A robotic mower charges through two of these contacts on its flank, one above the other, while sprung contacts in the station slide along them and pass 21 V at 1.5 A. Measured from the strip's middle, two M3 studs at ±32 mm hold it to a flat plastic wall, and one of them takes the current inside; ribs above and below leave a slot 13.5 mm high and about 90 mm long. It lives outdoors in rain and grass sap, the mower may stop some 35 mm early or late, and 60,000 are needed a year.

The station's contacts must find metal although the mower stops up to 35 mm off, so the strip is 76 mm long: 38 mm each way. At 11 mm high it leaves over 1 mm to the ribs on each side.

Brass conducts well and blanks cleanly, and 20 µm of nickel protects it from rain and sap; the 5 µm usual indoors is porous, and the station's contacts would soon rub through it. The stud holes are pierced 0.04 mm wider, so that they measure 3 mm once plated. At 1.5 A the 1 mm sheet stays cold: about 0.4 mΩ between the studs makes less than 1 mW.

The strip is flat, so one compound die pierces and blanks it. Its two 3 mm holes take studs clinched flush, and the sliding contact meets no screw head. Corners of 3 mm radius and tumbling leave no sharp edge for contacts or fingers.

The part in CadQuery (millimetres):

```python
"""Charging strip. Two flush-head studs are clinched into it, so that the dock's contacts slide on a plain face."""

import cadquery as cq

STRIP = (76, 11, 1)
STRIP_HOLES = 64
STUD = (3, 15)

strip = (
    cq.Workplane("XY")
    .box(*STRIP, centered=(True, True, False))
    .edges("|Z")
    .fillet(3)
    .cut(
        cq.Workplane("XY")
        .rarray(STRIP_HOLES, 1, 2, 1)
        .circle(STUD[0] / 2)
        .extrude(STRIP[2])
    )
)

result = strip
```
